A flat plate of 236 x 286 with corners of 18 closes, from below, a 176 x 226 opening with corners of 12 in the roof of a moulded boat hull's well. Ten spacers, 10 across, hold plate and roof 5 apart; from the common centre they stand at (±104; 0, ±86) and (±45; ±129). The seal between them must keep out fresh and salt water, a few centimetres deep plus waves, on a moulded face that is not quite flat, and 60 are needed a year.

A moulded face wants a seal that follows it under little force, so this is soft closed-cell EPDM sponge and no solid rubber. At 8 thick it is squeezed to 5, three eighths of its height. The spacers set that squeeze, however hard the screws are tightened.

The ring fills the whole land between opening and plate edge, 30 wide. Its ten holes are 10.5, so the spacers drop in with 0.25 round them. Beside each hole 10.7 of sponge is left toward the opening and 8.7 toward the outside.

It is cut flat from sheet by laser; 60 a year don't call for a die.

CAD program (CadQuery, mm):

```python
"""Sonar gasket. Closed-cell EPDM sponge at its free thickness; the spacers round the screws stop its squeeze at three eighths."""

import cadquery as cq

SIDES = (1, -1)
WELL_CUT = (176, 226, 12)
PLATE_SIZE = (236, 286, 18)
SPACER_D = 10
PLATE_SPONGE_T = 8
PLATE_SCREWS = [(s * 104, y) for s in SIDES for y in (-86, 0, 86)] + [(s * 45, e * 129) for s in SIDES for e in SIDES]

plate_w, plate_h, plate_r = PLATE_SIZE
well_w, well_h, well_r = WELL_CUT

well = cq.Workplane("XY").box(well_w, well_h, PLATE_SPONGE_T).edges("|Z").fillet(well_r)

gasket = (
    cq.Workplane("XY")
    .box(plate_w, plate_h, PLATE_SPONGE_T)
    .edges("|Z")
    .fillet(plate_r)
    .cut(well)
)

screw_holes = (
    cq.Workplane("XY")
    .pushPoints(PLATE_SCREWS)
    .circle(SPACER_D / 2 + 0.25)
    .extrude(PLATE_SPONGE_T, both=True)
)

result = gasket.cut(screw_holes)
```
